- It bears the ratings of a 12 kV switchboard: about 16 lines of up to 20 characters, in letters 4 mm high that can be read from 1 m. They are marked later, for each unit.
- It sits on the front of the meter door, a flat, powder-coated steel panel.
- Datum: the panel's lower left corner. The panel is 242 mm wide. The lowest instrument begins 275 mm up, so the whole area below is free.
- The door must not get further openings.
- It should last as long as the switchboard, in a damp, unheated room, and bear wiping.
- No load but its own weight.
- One for each switchboard, 100 a year.

The text sets the size. Sixteen lines at a pitch of 7.75 mm need 124 mm, and 20 characters of about 2.5 mm need 50 mm. With small margins that makes a plate of 56 x 134 mm, which fits easily into the free area under the instruments.

Aluminium doesn't rust in a damp room and takes lasting marks, which paper or film would not. The sheet is 0.91 mm thick: stiff enough to stay flat while it is handled and marked, and low enough on the door that a cloth doesn't catch on it. It weighs 5.6 x 13.4 x 0.091 x 2.7 = 18 g, so glue holds it and the door needs no holes.

The blank is laser-cut, since 100 a year don't pay for a die. The corners have a 1 mm radius, so that they don't scratch a hand. The plate has no other features.

The model, in build123d:

```python
"""Rating plate. The origin is the middle of its back, 203 to the right of the panel's lower left corner and 85 above it.

x points to the right, y up the door and z out of it."""

from math import copysign
from build123d import *

THIN = 0.91
PANE_T = 3
FLAP_TOP = 1630
FLAP_T = 8
FLAP_PIVOT = 1272
MIMIC_W = 8
PLATES = {"Pane": (140, 62, PANE_T), "Rating plate": (56, 134, THIN), "Mimic bar": (MIMIC_W, FLAP_TOP - FLAP_PIVOT, FLAP_T),
          "Lamp tag": (16, 16, PANE_T), "Legend strip": (28, 82, 1.5)}


def pad(plane, u0, u1, v0, v1, radius, amount, mode=Mode.ADD, draft=0):
    """A rectangle with round corners, extruded."""
    with BuildSketch(plane) as outline:
        with Locations(((u0 + u1) / 2, (v0 + v1) / 2)):
            RectangleRounded(u1 - u0, v1 - v0, radius)
    extrude(outline.sketch, abs(amount), dir=plane.z_dir * copysign(1, amount), taper=draft, mode=mode)


def make_plate(width, height, thickness):
    with BuildPart() as plate:
        pad(Plane.XY, -width / 2, width / 2, -height / 2, height / 2, 1, thickness)
    return plate.part


result = make_plate(*PLATES['Rating plate'])
```
